- Two parallel links pull on one cross pin in a grapple. This part keeps them from wandering toward each other along the pin.
- Pin: 39.92 mm in diameter.
- Links: their inner faces stand 56.5 mm each side of the pin's middle. Round the pin each link has a hardened bush, 40 mm inside and 46 mm outside, flush with that face.
- When the grapple is shut, the end cap of its cylinder comes within 27 mm of the pin's axis.
- Only light side forces act; links and pin turn against each other slowly.
- It must go on as the pin is pushed through. Mud gets in.
- 200 a year.

Nothing here needs strength, so a length of S355 tube, sawn and deburred, does the job without turning.

The length is 112 mm in a gap of 113. That 1 mm lets the links move freely and lets the sleeve be held in place while the pin goes through.

Outside it measures 45 mm and the wall is 2 mm, so the bore is 41 mm, about 1 mm larger than the pin. It can turn loosely, and some dirt won't jam it. Its ends, 41 to 45 mm across, meet the hardened bushes, which are 40 to 46 mm, rather than the softer links.

The cylinder's end cap stays at least 4 mm away: 27 − 22.5.

The model, in CadQuery:

```python
"""Spacer sleeve, along z from one end at z = 0; the pin's middle is at z = 56."""

import cadquery as cq

RIB_IN = 82
LINK_T = 25
LINK_IN = RIB_IN - LINK_T - 0.5
SLEEVE_D, SLEEVE_WALL, SLEEVE_L = 45, 2, 2 * LINK_IN - 1

inner = SLEEVE_D - 2 * SLEEVE_WALL
outer = SLEEVE_D
width = SLEEVE_L

result = cq.Workplane("XY").circle(outer / 2).circle(inner / 2).extrude(width)
```
